- Shuts the open ends of drilled passages in the brass connection block of a water-cooled welding torch.
- Each passage is a 4.4 mm drilling with a flat-bottomed mouth of 5.1 mm.
- Three mouths are 3 mm deep in a flat top face, where nothing may stand out. The fourth is 5 mm deep in a flank that slopes away below it, by up to 1.9 mm across the mouth.
- Three passages hold water at 5 bar, tested at 7.5 bar; one holds shielding gas.
- The block is later heated to above 655 °C to join other parts, and the plugs must stay tight.
- Never opened again. Four in each torch, 2,000 a year.

One plug should serve all four mouths, so it is 3 mm long: flush in the top face, and wholly below the sloping flank in the deeper mouth.

The pressure is no problem. At 7.5 bar the push is 0.75 x 20 mm², about 15 N. Tightness through a later heat matters more, which rules out sealant and soft solder. The later heat goes somewhat above 655 °C, so the plug is brazed with Ag 225 of ISO 17672, which is solid up to 700 °C; the later heat must stay below that. Brass like the block's grows with it and turns fast from 5 mm bar.

A diameter of 5 mm leaves 0.1 mm of play for the braze. The 4.4 mm passage behind the mouth is narrower than the plug, so it can't drop in. A 0.3 mm chamfer at one end helps it in; the other end is just parted off.

The part in OpenSCAD (millimetres):

```openscad
// Plug.

$fn = 96;

EDGE = 0.3;
PLUG_D = 5;
PLUG_LENGTH = 3;
PLUG_OUTSIDE = [[PLUG_D - 2 * EDGE, 0], [PLUG_D, EDGE], [PLUG_D, PLUG_LENGTH]];

// The face between a profile and the z axis.
module half_section(profile) {
    polygon([
        [0, profile[0][1]],
        for (p = profile) [p[0] / 2, p[1]],
        [0, profile[len(profile) - 1][1]]
    ]);
}

rotate_extrude()
    half_section(PLUG_OUTSIDE);
```
